Needed: 200,000 rollers a year for the single trailing caster under the front of a floor robot. The robot drives at 0.3 m/s, turns on the spot, and can drop its full 41 N on the roller at a threshold.

Take the swivel axis at floor level as datum, in mm. The axle is a fixed 3 mm steel dowel, lying across, 9.5 behind the swivel and 13 up. The fork's cheeks are 24 apart at their closest, and its roof is 27 up. Its front wall is curved: 4.2 ahead of the swivel in the middle and 2.2 ahead at the cheeks. Fork and roller swivel together through full turns in a round well of 24.5 radius, and the roller must not touch it. Floors may be wet, and hair will get in.

With the axle 13 up, the radius is 13. A plain cylinder 23 wide would have its rear corners at √(22.5² + 11.5²) = 25.3 from the swivel and would strike the 24.5 well. So I make it a barrel that falls to 11.2 at its ends. The corners then pass at 23.7. The crown also touches the floor near its middle, which eases swivelling.

Acetal runs on a steel pin without grease and takes up little water, and moulding gives the barrel directly. A 2 mm web in the middle joins rim and hub, so both halves of the mould draw straight off.

The bore is 3.16 over the middle 2 and widens to 3.44 at the ends. At 41 N that land sees 41 / (3 × 2) = 6.8 MPa, and only for a moment. At 0.3 m/s the roller turns at about 220 rpm.

The model, in build123d:

```python
"""Caster roller, drawn with its axle along Z. The origin is the roller's middle, which sits 9.5 behind the swivel and 13 up."""

from build123d import *

CASTER_R = 13
CASTER_WIDTH = 23

half = CASTER_WIDTH / 2
with BuildPart() as p:
    with BuildSketch(Plane.XZ):
        with BuildLine():
            for way in (1, -1):
                TangentArc((CASTER_R, 0), (CASTER_R - 1.8, way * half), tangent=(0, way))
                Polyline((CASTER_R - 1.8, way * half), (9.4, way * half), (9.8 - 0.8, way * 1), (3.6, way * 1), (3.4, way * half), (1.72, way * half), (1.58, way * 1), (1.58, 0))
        make_face()
    revolve(axis=Axis.Z)

result = p.part
```
